Behind the rear seats of a driverless bus, a row of control boxes stands on an aluminium shelf. Two equal covers, end to end, keep hands and bags off them; design one, 80 a year. The row is 1,660 mm long between two wall linings, which close its ends and have notches for the cables. Measured from the row's centre line, the boxes and their feet reach 150 either way, and cable loops rise 130 above the shelf. Under each cover a cable grommet in the shelf, 2 high, reaches 165 toward the tail. For each cover the shelf has four M6 nuts, 187.5 either side of the centre line and 380 either side of the cover's middle. One box gives off up to 150 W. The cabin is on one long side, the tail window on the other. It must come off for service.

The linings and the twin cover close the ends, so the hood needs no end walls and can be one folded strip. I laser-cut it from 1.52 mm 5052 aluminium, which bends cleanly to a 2 mm radius, and fold it four times into a hat.

Inside it is 334 mm wide and 155 mm high. That clears the boxes' feet by 17 mm on each side, the grommets by 2 and the cable loops by 25. Its length is 828 mm, so two covers fit between the linings with a small gap. The feet are 28 mm flanges with four 6.6 mm holes over the nuts, and the hood lifts off after four screws.

The long wall toward the tail has two rows of thirteen 9 mm holes, one low and one high, so that warm air can rise out on the side away from riders. The holes alone carry off only a few watts; most heat must leave through the sheet and the shelf. The temperature with the 150 W box running is to be tested.

CAD program (CadQuery, mm):

```python
"""Electronics hood. x points to the tail and z up; the row's centre line is at x = 165, the cover's middle at y = 0 and the shelf's top at z = -155.52."""

import cadquery as cq


def pair(v):
    return (-v, v)


LINING_Y = 830
HOOD_T, HOOD_TOP, HOOD_W = 1.52, 330, LINING_Y - 2  # two halves, from lining to lining
HOOD_SIDE, HOOD_FOOT = 150, 28  # flat lengths between the bends
BEND_IN = 2
BEND_OUT = BEND_IN + HOOD_T

SIDE_X = HOOD_TOP + BEND_IN  # inner face of the tail side
FOOT_X = HOOD_TOP + BEND_OUT + BEND_IN  # where the tail foot becomes flat
SHELF_Z = -(BEND_IN + HOOD_SIDE + BEND_OUT)

HOOD_FEET = [(x, y) for x in (HOOD_TOP - FOOT_X - HOOD_FOOT + 11, FOOT_X + 17) for y in pair(380)]
SIDE_HOLES = [(y, -BEND_IN - u) for u in (30, 120) for y in range(-300, 301, 50)]

# the tail half of the folded sheet, mirrored about the row's centre line
hood = (
    cq.Workplane("XZ")
    .moveTo(HOOD_TOP / 2, HOOD_T)
    .lineTo(HOOD_TOP, HOOD_T)
    .tangentArcPoint((BEND_OUT, -BEND_OUT))
    .vLine(-HOOD_SIDE)
    .tangentArcPoint((BEND_IN, -BEND_IN))
    .hLine(HOOD_FOOT)
    .vLine(-HOOD_T)
    .hLine(-HOOD_FOOT)
    .tangentArcPoint((-BEND_OUT, BEND_OUT))
    .vLine(HOOD_SIDE)
    .tangentArcPoint((-BEND_IN, BEND_IN))
    .lineTo(HOOD_TOP / 2, 0)
    .close()
    .extrude(HOOD_W / 2, both=True)
    .mirror("YZ", (HOOD_TOP / 2, 0, 0), union=True)
)

foot_holes = (
    cq.Workplane("XY", origin=(0, 0, SHELF_Z))
    .pushPoints(HOOD_FEET)
    .circle(6.6 / 2)
    .extrude(HOOD_T)
)
side_holes = (
    cq.Workplane("YZ", origin=(SIDE_X, 0, 0))
    .pushPoints(SIDE_HOLES)
    .circle(9 / 2)
    .extrude(HOOD_T)
)

result = hood.cut(foot_holes).cut(side_holes)
```
